A forward camera on a delivery van must look level along the road, but the fairing that it sits in slopes. Design the piece that joins the two.

- Datum: the middle of the camera's seat, with the axis level and pointing forward.
- The fairing's outer face passes through the datum and leans back 178 mm for every 166 mm of rise. It is 3 mm thick.
- A 38 mm hole runs through it along the level axis. The flat part of the face is about 58 mm wide there.
- The camera has a 22 mm barrel, 22 mm long behind the seat, a 32 mm flange and a lens that reaches 9 mm ahead. It weighs 45 g and is glued to its seat all round.
- The piece may not block the view within 45° of the axis.
- Outdoors, with rain, sun and washing; white like the fairing.
- 1,000 a year.

A level bore and a sloping flange in one small piece suit powder printing in PA12: no tool is needed, and 1,000 a year is a modest number. It is painted white against the sun.

A 37.4 mm tube slides into the 38 mm hole and sets the direction. An oval flange, 70 × 50 mm and 2 mm thick, lies on the slope and is glued down. A level hole cuts the slope as an oval about 56 mm long, so the flange laps it by 7 mm along the slope and 6 mm across, and stays on the flat.

Inside, a 3 mm floor with a 22.5 mm hole seats the camera, and 33 mm bores on both sides clear its flange and cable. The upper half of the tube stands out of the slope as a small hood, 3 mm ahead of the seat and behind the lens. The flange's lower edge leaves about 50° of view downward.

CAD program (FreeCAD, mm):

```python
"""Camera socket."""

import math
import FreeCAD as App
import Part
from FreeCAD import Vector

SKIN = 3
PANEL_HOLE = 22.5
ROOF_TOP_Z = 1672
MAST_ROWS = [(ROOF_TOP_Z, -272, 126, 236, 66), (1700, -222, 108, 194, 54), (1866, -44, 100, 130, 48)]  # height on the van, front, rear, width, corner
RIGHT = Vector(0, 1, 0)

MAST_SLOPE = (MAST_ROWS[2][1] - MAST_ROWS[1][1]) / (MAST_ROWS[2][0] - MAST_ROWS[1][0])
EYE_SOCKET_D, EYE_SOCKET_L = 38, 24


def make_camera_socket():
    """Holds the mast camera level in the sloping front, under a hood; built about the middle of the camera's seat, with z forward and x up."""
    tilt = App.Rotation(RIGHT, math.degrees(math.atan(MAST_SLOPE)))
    slope, tube = App.Placement(Vector(0, 0, 0), tilt).toMatrix(), EYE_SOCKET_D / 2 - 0.3

    socket = Part.makeCylinder(tube, 2 * EYE_SOCKET_L, Vector(0, 0, -EYE_SOCKET_L))
    beyond = Part.makeBox(200, 200, 100, Vector(-100, -100, 1)).transformed(slope)
    socket = socket.cut(beyond)
    socket = socket.fuse(Part.makeCylinder(tube, EYE_SOCKET_L + 3, Vector(0, 0, -EYE_SOCKET_L))).removeSplitter()

    ellipse = Part.Wire(Part.Ellipse(Vector(0, 0, 0), 35, 25).toShape())
    flange = Part.Face(ellipse).extrude(Vector(0, 0, 2)).transformed(slope)
    socket = socket.fuse(flange).removeSplitter()

    socket = socket.cut(Part.makeCylinder(33 / 2, 2 * EYE_SOCKET_L))
    socket = socket.cut(Part.makeCylinder(33 / 2, EYE_SOCKET_L, Vector(0, 0, -SKIN - EYE_SOCKET_L)))
    socket = socket.cut(Part.makeCylinder(PANEL_HOLE / 2, SKIN, Vector(0, 0, -SKIN)))
    return socket.removeSplitter()


result = make_camera_socket()
Part.show(result)
```
